In each compartment of a clothes locker, three hooks slide along a rail between two walls 303.8 mm apart. Taking one wall as datum, the seat there has a back 2 thick, a pocket 15.3 wide that is open at the top, a floor that reaches 18 out, and a 4.3 mm hole in the floor 12 from the wall; the other wall has its mirror image. The hooks have an oval opening 15.6 wide and 30.6 high and must not turn on the rail. Each carries 50 N, and all three may hang at the middle. The rail is laid in from above and must not lift out; damp clothes hang on it. Four go into each of 4,000 lockers a year.

The hooks must slide but not turn, so the section cannot be round. Flat-oval wardrobe tube, 30 x 15 x 0.8 mm, is a stock section and stands on edge, its stiff way.

With 150 N at the middle of the 268 mm between the seats, the moment is 150 x 268/4 = 10,050 N mm. The section modulus is about 385 mm³, so the stress is 26 MPa. S235 is ample.

The tube is sawn square to 295.8 mm. That leaves 2 mm to each seat's back, enough to lower it in without forcing the walls apart.

A 4.1 mm hole is drilled in a jig under each end, 139.9 mm from the middle and through the lower wall only. A blind rivet set from below holds the tube down there, and the top stays smooth for the hooks. Zinc plating after drilling also covers the holes.

The part in CadQuery (millimetres):

```python
"""Rail. Flat-oval wardrobe tube, with a rivet hole under each end.

The origin is the middle of the rail; x runs along it, z points up, and the walls lie at x = -151.9 and 151.9.
"""

import cadquery as cq

WIDTH = 610
T = 0.8
RAIL_W = 15
RAIL_H = 30
RAIL_WALL = 0.8
RAIL_END = 4
RIVET_X = 12
RIVET_HOLE_D = 4.1
MID = T / 2
WALL_X = WIDTH / 2 - T
BAY_W = WALL_X - MID
RAIL_L = BAY_W - 2 * RAIL_END
RIVET_XS = [side * (BAY_W / 2 - RIVET_X) for side in (-1, 1)]

rail = (
    cq.Workplane("YZ")
    .slot2D(RAIL_H, RAIL_W, 90)
    .slot2D(RAIL_H - 2 * RAIL_WALL, RAIL_W - 2 * RAIL_WALL, 90)
    .extrude(RAIL_L / 2, both=True)
)

rivet_holes = (
    cq.Workplane("XY", origin=(0, 0, -RAIL_H / 2))
    .pushPoints([(x, 0) for x in RIVET_XS])
    .circle(RIVET_HOLE_D / 2)
    .extrude(RAIL_W / 2)
)

result = rail.cut(rivet_holes)
```
